An outdoor patrol robot has a welded frame of mild steel tube. At each rear corner, an upright joins the lower rail to the upper rail and holds the edge of the tail panel.

- Both rails are 28.6 mm wide, and the clear height between them is 192.6 mm.
- The panel lies flat against the upright's rear face. It is held by two M4 screws on the upright's centreline, 30 and 170 mm above the lower rail.
- The panel is fitted after the frame is welded and painted, and comes off for repairs. Nobody can reach behind the upright's rear wall.
- One person may push the robot by its tail with 300 N, shared by two uprights.
- The lower rail carries a caster 124 mm ahead of the upright, and the next upright stands 321 mm ahead. On a bump, one caster may take half the weight of the 100 kg robot, 490 N.
- Rain and wheel spray reach it.
- 400 are needed a year.

The rails settle most of this post. I saw it from the same kind of stock, S235 square tube of 28.6 mm with a 2 mm wall, so its faces lie flush with the rails and weld all round. Two square cuts at 192.6 mm finish its length.

Strength is no issue. Each of the two screws brings in 75 N about 30 mm from an end, so the bending moment is 75 x 30 = 2,250 N mm, under 2 MPa in this section. The caster asks more. At most half of its 490 N goes up the post into the upper rail. With that rail's ends held square over 321 mm, the moment at the post is 245 x 321 / 2 = 39,300 N mm. That makes about 25 MPa with the direct pull or push, against a yield of 235 MPa.

The screws need more thought. A 2 mm wall holds fewer than three turns of M4, and a nut cannot be reached inside. I drill two 6.1 mm holes in a jig for rivet nuts, which are set from outside. A spot face 7.2 mm across and 0.5 mm deep sinks each thin head, so the panel lies flat on the tube. The weld beads across the rear face are ground flush, or they would hold the panel off. Paint goes on after that.

The model, in CadQuery:

```python
"""Rear post."""

import cadquery as cq

SKIN = 1.9
DECKING = 3.42
RIVET_NUT = {4: 6, 6: 9}
BONNET_Z = 515
TUBE, TUBE_WALL, TUBE_R = 28.575, 2, 3
HALF = TUBE / 2
FRAME_TOP = BONNET_Z - 2 * SKIN
CASTER_Z = 258
CASTER_TOP = CASTER_Z + DECKING
REAR_POST_L = FRAME_TOP - CASTER_TOP - 2 * TUBE
TAIL_SCREWS = [(z - CASTER_TOP - TUBE, 0) for z in (320, 460)]


def box_tube(z0, z1, size=(TUBE, TUBE)):
    def bar(w, l, r):
        return (
            cq.Workplane("XY", origin=(0, 0, z0))
            .rect(w, l)
            .extrude(z1 - z0)
            .edges("|Z")
            .fillet(r)
        )

    bore = bar(size[0] - 2 * TUBE_WALL, size[1] - 2 * TUBE_WALL, TUBE_R - TUBE_WALL)
    return bar(*size, TUBE_R).cut(bore)


def rivet_seats(tube, places, m):
    """A tube's holes for its rivet nuts, spot-faced for their thin heads."""
    return (
        tube.copyWorkplane(cq.Workplane("ZX", origin=(0, HALF, 0)))
        .pushPoints(places)
        .cboreHole(RIVET_NUT[m] + 0.1, RIVET_NUT[m] + 1.2, 0.5, TUBE_WALL)
    )


result = rivet_seats(box_tube(0, REAR_POST_L), TAIL_SCREWS, 4)
```
